- Takes the current from the last cell of a battery box, through the box's floor, to a soldered lead.
- Datum: the cell's axis on the inner face of the floor; z points to the cell, x to the lead.
- A plastic peg, 8.5 mm across, stands on the axis. A spring 10.5 mm outside goes round it, is soldered on and presses with 8 N.
- Plastic studs, 2 mm across, stand at x = -8.25 and 8.25. Their finished heads are 3.7 mm wide.
- The floor is 1.8 mm thick. Its slot runs from x = 12.5 to 13.7 and is 4.4 mm wide.
- Behind the floor is a well 5.5 mm deep, later filled with sealant, where a 0.34 mm² core is joined.
- Damp air; 0.8 A at most.
- Quantity: 10,000 a year.

One strip can be both spring seat and terminal, which saves a rivet and a joint in damp air. It is DC01 steel, 0.5 mm thick, stamped and bent in a progressive die, then nickel plated for solder and corrosion.

The plate is 22 x 13 mm. Its 8.7 mm hole fits round the peg, and two 2.25 mm holes take the studs, which are staked over. Their heads stay 1.1 mm clear of the spring.

A 4 mm tag turns down at x = 13.5 with an inner radius of 0.5 mm, equal to the strip's thickness. It has 0.2 mm on each side in the slot. Its tip lies 6 mm below the floor's inner face, 1.3 mm short of the well's rim, so the sealant can cover it. A 1 mm eye near the tip holds the core for soldering.

The part in build123d (millimetres):

```python
"""End contact."""

from build123d import *

PLAY = 0.2
STRIP, CONTACT_WIDTH, CONTACT_CORNER = 0.5, 13, 3
SPRING_OD = 10.5
SPRING_WIRE = 0.8
PEG_D = SPRING_OD - 2 * SPRING_WIRE - 2 * PLAY
PEG_HOLE = PEG_D + PLAY
STUD_HOLE = 2.25
PLATE_LENGTH, PLATE_STUD_PITCH = 22, 16.5
TAG_AT, TAG_WIDTH, TAG_LENGTH, TAG_BEND = 13.5, 4, 6, 0.5
TAG_EYE, TAG_EYE_AT = 1, 1.6


def outline(*corners):
    """A polygon through the corners, given either way round."""
    points = [Vector(corner) for corner in corners]
    turning = sum(a.cross(b).Z for a, b in zip(points, points[1:] + points[:1]))
    with BuildSketch() as sketch:
        Polygon(*(points if turning > 0 else points[::-1]), align=None)
    return sketch.face()


def span(u0, u1, v0, v1):
    """A rectangle by its edges."""
    return outline((u0, v0), (u1, v0), (u1, v1), (u0, v1))


hole = PEG_HOLE

knee = TAG_AT - STRIP - TAG_BEND
with BuildPart() as contact:
    with BuildSketch(Plane.XZ) as profile:
        add(outline((0, 0), (TAG_AT - STRIP, 0), (TAG_AT - STRIP, -TAG_LENGTH), (TAG_AT, -TAG_LENGTH), (TAG_AT, STRIP), (0, STRIP)))
        corners = profile.vertices()
        fillet(corners.sort_by_distance((knee, 0, 0))[0], TAG_BEND)
        fillet(profile.vertices().sort_by_distance((TAG_AT, STRIP, 0))[0], TAG_BEND + STRIP)
    extrude(amount=TAG_WIDTH / 2, both=True)
    with BuildSketch() as pad:
        RectangleRounded(PLATE_LENGTH, CONTACT_WIDTH, CONTACT_CORNER)
        add(span(0, knee, -TAG_WIDTH / 2, TAG_WIDTH / 2))
        fillet([v for v in pad.vertices() if abs(v.X - PLATE_LENGTH / 2) < 0.01 and abs(v.Y) < TAG_WIDTH / 2 + 0.01], STRIP)
    extrude(amount=STRIP)
    Hole(hole / 2)
    with GridLocations(PLATE_STUD_PITCH, 0, 2, 1):
        Hole(STUD_HOLE / 2)
    with Locations(Plane.YZ.offset(TAG_AT)), Locations((0, TAG_EYE_AT - TAG_LENGTH)):
        Hole(TAG_EYE / 2, STRIP)

result = contact.part
```
